The spray tank of a drone holds at least 30 litres and lifts out by hand. Datum: the two ledges it rests on, and the middle between them (mm).

- The ledges' inner edges are at ±104; beams below leave ±105. Fore and aft, ribs leave ±126.
- Up to 150 above the ledges, folded arms leave a width of 380. Nothing may stand higher than 400.
- A latch on each side turns a tongue toward the tank, 74 to 79 below the ledges, reaching in to 91.5 from the middle.
- An outlet valve is welded on centrally, 309 below, on a 44 mm spigot.
- It is filled from either side, through a strainer basket 91 in diameter.
- Pressure 0.1 bar; full, it must not press on its neighbours.
- Pesticides; the level should show.

3,000 a year.

A closed vessel with a handle and no glued or welded halves calls for blow moulding. HDPE resists pesticides, and undyed it shows the level.

The foot, 198 mm wide, hangs between the beams. Above the ledges the tank spreads to 362 mm, which brings the volume to an estimated 31.8 litres. Only a short step under the ledges, 205 mm wide, centres it; the foot passes freely.

Flat walls 2.4 mm thick would bulge. Four beads on each side of the foot stiffen it, and the latches turn into the top ones, 8 mm deep. The large faces have panels sunk by 5 mm, so that they may bulge without touching; at 246 mm deep, the tank also has 3 mm to each rib.

Two necks lean 30° outward, one for each side. Their coarse thread, 6 mm pitch, is blown with the tank, and a hole saw opens them to 92 mm for the strainer. The handle is hollow and leaves 116 × 50 mm for the hand.

CAD program (build123d, mm):

```python
"""Tank. The ledges it rests on lie at z = 582, and the middle between them at x = y = 0; X runs from ledge to ledge."""

import functools
import math
from build123d import *

DRAFT = 1
FRAME_FOOT = 522
LATCH_H = 14
LATCH_T = 5
TANK_FOOT, TANK_LEDGE, TANK_TOP, TANK_DEPTH, TANK_WALL = 278, 582, 826, 246, 2.4  # depth and wall
TANK_WAIST, TANK_SHOULDER, SHOULDER_Z, SHOULDER_SLOPE = 99, 181, 764, 30
TANK_HAUNCH = 102.5  # the foot passes between the ledges freely; only this step under the ledges centres the tank
BEADS, BEAD_PITCH, BEAD_DEPTH, BEAD_W = 4, 54, 8, 11  # stiffen the foot's sides; the latches turn into the top ones
BEAD_TOP = FRAME_FOOT - LATCH_H - LATCH_T - 1.5
PANELS, PANEL_DEPTH = [(68, 310, 498), (68, 520, 602), (122, 630, 688), (122, 710, 764)], 5  # half width, foot and top; sunk by as much as they bulge when full
NECK_AT, NECK_THROAT, NECK_HOLE, NECK_H, NECK_D, NECK_PITCH = 68, 84, 92, 60, 112, 6
NECK_COLLAR, NECK_CROWN = 30, 3  # where it is full width; slope of the lip, for draft
THREAD_START = 35
THREAD_TURNS = 3
THREAD_H = 2.5
THREAD_CREST = 1.8
THREAD_FLANK = 15
HANDLE_X, HANDLE_Z, HANDLE_D, HANDLE_GAP = 69, 874, 22, 50  # an opening of 116 x 50 for the hand
OUTLET_D = 44
OUTLET_Z = 273
CUT = Mode.SUBTRACT
UP = (0, 0, 1)
SIDES = (1, -1)


def sin(degrees):
    return math.sin(math.radians(degrees))


def cos(degrees):
    return math.cos(math.radians(degrees))


def tan(degrees):
    return math.tan(math.radians(degrees))


def at(origin, z=UP, x=None):
    return Location(Plane(origin, x_dir=x, z_dir=z))


def outline(points, plane=Plane.XY, less=0):
    """A polygon; a point (x, y, r) is rounded."""
    with BuildSketch(plane) as sketch:
        Polygon(*[p[:2] for p in points], align=None)
        for x, y, r in (p for p in points if len(p) == 3):
            fillet(sketch.vertices().sort_by_distance((x, y, 0))[0], r)
        if less:
            offset(amount=-less, kind=Kind.INTERSECTION)
    return sketch.sketch


def disc(d, plane):
    with BuildSketch(plane) as sketch:
        Circle(d / 2)
    return sketch.sketch


def rectangle(x0, x1, y0, y1, r=0):
    return [(x, y, r) if r else (x, y) for x, y in ((x0, y0), (x1, y0), (x1, y1), (x0, y1))]


def both_sides(points):
    """A right half's points, and their mirror images."""
    return [*points, *((-p[0], *p[1:]) for p in reversed(points) if p[0])]


def drafted(points, start, end, angle=DRAFT, less=0, plane=Plane.XY):
    """A polygon extruded from start to end, narrowing by angle."""
    base = plane.offset(start)
    with BuildPart() as body:
        extrude(outline(points, base, less), end - start, base.z_dir)
        if angle:
            draft([f for f in body.faces() if abs(f.normal_at().dot(base.z_dir)) < 0.5], base, angle if end > start else -angle)
    return body.part


def post(d, start, end, angle=0):
    """A round boss or core from start to end, narrowing by angle."""
    along = Vector(end) - Vector(start)
    plane = Plane(start, z_dir=along)
    return Solid.make_cone(d / 2, d / 2 - along.length * tan(angle), along.length, plane) if angle else Solid.make_cylinder(d / 2, along.length, plane)


def turned(profile, axis=Axis.Z):
    """A profile of (radius, distance along the axis), revolved."""
    with BuildPart() as body:
        revolve(outline(profile, Plane.XZ))
    return at(axis.position, axis.direction) * body.part if axis != Axis.Z else body.part


TANK_EDGE, CAP_GASKET_R = 20, NECK_D / 2 - 5


def neck_place(side):
    origin = (side * (TANK_SHOULDER - NECK_AT * cos(SHOULDER_SLOPE)), 0, SHOULDER_Z + NECK_AT * sin(SHOULDER_SLOPE))
    return at(origin, (side * sin(SHOULDER_SLOPE), 0, cos(SHOULDER_SLOPE)), (side * cos(SHOULDER_SLOPE), 0, -sin(SHOULDER_SLOPE)))


def thread_turns(tip_r, tip_w, start, turns):
    """The necks' trapezoid, swept turn by turn."""
    root_r = tip_r - THREAD_H - 0.5
    section = [(r, start + side * (tip_w / 2 + (tip_r - r) * tan(THREAD_FLANK))) for r, side in ((root_r, -1), (tip_r, -1), (tip_r, 1), (root_r, 1))]
    with BuildPart() as turn:
        with BuildLine() as path:
            Helix(NECK_PITCH, NECK_PITCH, tip_r, center=(0, 0, start))
        sweep(outline(section, Plane.XZ), path.line, is_frenet=True)
    return [Pos(0, 0, k * NECK_PITCH) * turn.part for k in range(turns)]


def tank_neck(less):
    """It is blown shut."""
    r, throat, lip = NECK_D / 2 - 0.9 * less, NECK_THROAT / 2 - less, NECK_H - less
    with BuildPart() as neck:
        add(turned([(0, -8), (throat + 12 - 0.4 * less, -8), (throat, 4 - 0.4 * less, 4 + less), (throat, 12 + 0.4 * less, 4 + less), (r, NECK_COLLAR + 0.4 * less, 6 - less),
                    (r, lip - (r - CAP_GASKET_R) * tan(NECK_CROWN), 4.5 - less), (0, lip + CAP_GASKET_R * tan(NECK_CROWN))]).rotate(Axis.Z, 90))
        if not less:
            add(thread_turns(r + THREAD_H, THREAD_CREST, THREAD_START, THREAD_TURNS))
    return neck.part


def tank_panel(x, foot, top, face, less):
    floor = face * (TANK_DEPTH / 2 - PANEL_DEPTH - less)
    with BuildPart() as panel:
        add(drafted(rectangle(-x, x, foot, top, 16), floor, face * (TANK_DEPTH / 2 + 1), -55, -less * tan(17.5), Plane.XZ))
        fillet([edge for edge in panel.edges() if abs(edge.center().Y + floor) < 0.01], 6 + less)
    return panel.part


@functools.cache
def tank_body(less):
    """The tank's outside, or with less its inside: the foot hangs between the beams, and the wider body above it rests on the ledges."""
    ridge, scoop = TANK_SHOULDER - (TANK_TOP - SHOULDER_Z) / tan(SHOULDER_SLOPE), HANDLE_Z - HANDLE_D / 2 - HANDLE_GAP
    half = [(TANK_WAIST, TANK_FOOT, 28), (TANK_WAIST, TANK_LEDGE - 44, 60), (TANK_HAUNCH, TANK_LEDGE - 20, 60), (TANK_HAUNCH, TANK_LEDGE, 6), (148, TANK_LEDGE, 26), (TANK_SHOULDER, 640, 40), (TANK_SHOULDER, SHOULDER_Z, 26), (ridge, TANK_TOP, 26)]
    floor, outside = TANK_WAIST - BEAD_DEPTH, TANK_WAIST + BEAD_DEPTH
    beads = [[(outside, z - 5), (floor, z, 2), (floor, z + BEAD_W, 4), (outside, z + BEAD_W + 2 * BEAD_DEPTH)] for z in (BEAD_TOP - k * BEAD_PITCH for k in range(BEADS))]
    hollows = [*beads, *([(-p[0], *p[1:]) for p in bead] for bead in beads), both_sides([(42, scoop, 10), (66, 2 * TANK_TOP - scoop)])]
    with BuildPart() as tank:
        for face in SIDES:
            add(drafted(both_sides(half), 0, face * (TANK_DEPTH / 2 - less), DRAFT, less, Plane.XZ))
        fillet([edge for edge in tank.edges() if abs(edge.center().Y) > TANK_DEPTH / 2 - less - 0.1], TANK_EDGE - less)
        # Beads, the hollow under the handle, and sunk panels
        for face in SIDES:
            add([drafted(points, 0, face * TANK_DEPTH / 2, -DRAFT, -less, Plane.XZ) for points in hollows], mode=CUT)
            add([tank_panel(*panel, face, less) for panel in PANELS], mode=CUT)
        with BuildLine(Plane.XZ) as path:
            FilletPolyline((-HANDLE_X, TANK_TOP - 12), (-HANDLE_X, HANDLE_Z), (HANDLE_X, HANDLE_Z), (HANDLE_X, TANK_TOP - 12), radius=22)
        sweep(disc(HANDLE_D - 2 * less, Plane.XY.offset(TANK_TOP - 12).shift_origin((-HANDLE_X, 0, TANK_TOP - 12))), path.line)
        # The handle flares into a pad beside each neck
        r = HANDLE_D / 2 - less
        for side in SIDES:
            add(at((side * (HANDLE_X + 7), 0, TANK_TOP - 0.6 - less), UP, (side, 0, 0)) * turned([(0, -13), (36 - 0.3 * less, -13), (17 - 0.3 * less, 0), (0, 0.4)]))
            add(at((side * HANDLE_X, 0, TANK_TOP - 0.4 * less), UP, (side, 0, 0)) * turned([(0, -3), (r + 5, -3), (r - 0.5, 3), (0, 3)]))
        add([neck_place(side) * tank_neck(less) for side in SIDES])
        r, z = OUTLET_D / 2 - less, TANK_FOOT + 0.85 * less
        add(turned([(0, OUTLET_Z - less), (r, OUTLET_Z - less), (r, z - 2, 1 + less), (r + 24, z + 2), (0, TANK_FOOT + 8)]))
    return tank.part


with BuildPart() as tank:
    add(tank_body(0))
    add(tank_body(TANK_WALL), mode=CUT)
    add([neck_place(side) * post(NECK_HOLE, (0, 0, NECK_H - 8), (0, 0, NECK_H + 5)) for side in SIDES], mode=CUT)

result = tank.part
```
